- Clean-water tank of a floor scrubbing robot. A cleaner lifts it out, fills it at a tap and carries it back.
- Capacity: at least 12.5 litres.
- Datum: centre of its underside; +y rearward, millimetres.
- It drops onto a socket with its own self-closing valve, M16 × 1.5, at (−55, 15), which reaches 18 below the underside.
- A rubber carrying strap with holes 120 apart goes on top, ahead of the filling opening, on rubber well nuts that need 9.5 mm holes.
- A hand must get in to rinse it. The cap and its seal are made to suit the opening and stand 7 above the top.
- A pump draws 0.2 litres a minute, so air must get in.
- It comes straight up through a space 195 wide and 295 long; the robot's lid closes 279 above the underside, but a screw head in its hinge comes down to 270 at (−43, −118).
- 1,000 a year.

A closed tank this size is rotomoulded in HDPE: it comes out in one piece, without a welded seam, from a mould that 1,000 a year can pay for. The process wants an even wall and generous corners, here 4.5 mm and 22 mm.

Outside it is 192 × 288 × 267 mm, close to the space it has. Inside, 183 × 279 × 258 mm less corners and grooves leaves about 12.9 litres. Two upright grooves in each side, 6 mm deep, stiffen the long walls against the water.

The screw head in the lid's hinge, at 270 mm, sets the height. A rotomoulding can come out 1% over, here 2.7 mm, and at 267 mm the tank then still clears the screw by 0.3 mm. At 269 mm it would have only 1 mm there, and a tall one would keep the lid from closing.

The opening is 132 × 136 mm, wide enough for a hand, and lies toward the rear. That puts the strap 48 mm ahead of the middle, so a full tank hangs tilted and relies on its cap's seal. Tilted by about 19° it spans some 350 mm, so the other hand must press its front down to level it into the 295 mm space. The opening and the 16.2 mm valve hole are routed after moulding. A 3 mm vent toward the front lets air in.

The tank can't be set down flat at the tap by itself: the valve reaches 18 mm below the underside, so the tank would tip and rest on it. A stand to go with it is asked of the designer of the robot's accessories: 190 × 280 mm and 25 mm high, for a full tank of about 14 kg. An opening of 150 × 180 mm in its middle keeps the valve free whichever way round the tank is set down.

CAD program (build123d, mm):

```python
"""Clean tank."""

import math
from functools import cache
from build123d import *

CUT = Mode.SUBTRACT
SIDES = (-1, 1)
TANK = (192, 288, 267)  # even 1% over, it clears the screw head in the lid's hinge, at 270
TANK_WALL = 4.5
TANK_R = 22
MOUTH = (132, 136, 32)
MOUTH_Y = 54
STRAP_Y, STRAP_HOLES, WELL_NUT_D = -48, 120, 9.5  # a tank's carrying strap
INLET_AT = (-15, 70)
AIR_AT = (28, 12)
VALVE_AT = (-55, 15)
PIPE = (32, 26)


def on(frames, places):
    """Each of places in each of frames."""
    frames, places = ([v] if isinstance(v, Location) else v for v in (frames, places))
    return [f * p for f in frames for p in places]


HERE = Location()
STRAP_SEATS = [Pos(s * STRAP_HOLES / 2, STRAP_Y, TANK[2]) for s in SIDES]


def outline(points):
    """A face through points (x, y) or (x, y, corner radius)."""
    corners, spots = [], [Vector(p[0], p[1]) for p in points]
    for k, point in enumerate(points):
        here, r = spots[k], point[2] if len(point) > 2 else 0
        back, ahead = (spots[k - 1] - here).normalized(), (spots[(k + 1) % len(spots)] - here).normalized()
        half = math.acos(max(-1, min(1, back.dot(ahead)))) / 2
        run = r / math.tan(half)
        crown = here + (back + ahead).normalized() * (r / math.sin(half) - r) if r else None
        corners.append((here + back * run, crown, here + ahead * run))
    edges = []
    for (start, crown, end), following in zip(corners, corners[1:] + corners[:1]):
        if crown is not None:
            edges.append(Edge.make_three_point_arc(start, crown, end))
        if (following[0] - end).length > 1e-6:
            edges.append(Edge.make_line(end, following[0]))
    face = Face(Wire(edges))
    return face if face.normal_at().Z > 0 else Face(Wire([e.reversed(True) for e in reversed(edges)]))


def span(size, middle=0):
    return middle - size / 2, middle + size / 2


def rect(x, y, r=0):
    return outline([(x[0], y[0], r), (x[1], y[0], r), (x[1], y[1], r), (x[0], y[1], r)])


def disc(d, x=0, y=0):
    return Pos(x, y) * Face(Wire.make_circle(d / 2))


def solid(face, z, draft=0):
    """The face, drawn from z[0] to z[1]; with draft it shrinks on the way."""
    body = Solid.extrude_taper(face, (0, 0, abs(z[1] - z[0])), draft) if draft else Solid.extrude(face, (0, 0, abs(z[1] - z[0])))
    return Pos(0, 0, z[0]) * (body if z[1] > z[0] else body.mirror(Plane.XY))


def pad(face, z, places=HERE, mode=Mode.ADD, draft=0):
    add([p * solid(face, z, draft) for p in on(places, HERE)], mode=mode)


def pocket(face, z, places=HERE, draft=0):
    pad(face, z, places, CUT, draft)


def block(x, y, z, mode=Mode.ADD, r=0):
    pad(rect(x, y, r), z, mode=mode)


def holes(places, d, depth=20, start=0):
    """Round holes along each place's -Z."""
    pocket(disc(d), (start, -depth), places)


TANK_GROOVES = (-50, 50)


@cache
def tank_body(inset=0):
    w, l, h = TANK
    with BuildPart() as body:
        block(span(w - 2 * inset), span(l - 2 * inset), (inset, h - inset))
        fillet(body.edges(), TANK_R - inset)
        pocket(disc(40 + 2 * inset), (-1, h + 1), [Pos(s * (w / 2 + 14), y) for s in SIDES for y in TANK_GROOVES])
    return body.solid()


def mouth(less=0):
    return rect(span(MOUTH[0] - 2 * less), span(MOUTH[1] - 2 * less, MOUTH_Y), max(MOUTH[2] - less, 2))


VALVE_HOLE, VENT_AT, VENT_D, RELIEF_D = 16.2, (0, -100), 3, 16


@cache
def make_tank(waste):
    with BuildPart() as tank:
        add(tank_body())
        add(tank_body(TANK_WALL), mode=CUT)
        pocket(mouth(), (TANK[2] - 10, TANK[2]))
        pocket(disc(VALVE_HOLE), (0, 10), Pos(*VALVE_AT))
        if waste:
            pocket(disc(PIPE[0] + 0.1), (0, 10), [Pos(*INLET_AT), Pos(*AIR_AT)])
        holes(Pos(*VENT_AT, TANK[2]), RELIEF_D if waste else VENT_D, 10)  # lets air in as the pump draws; the robot's waste-water tank (waste=True) has a relief valve here instead
        holes(STRAP_SEATS, WELL_NUT_D, 10)
    return tank.part


result = make_tank(False)
```
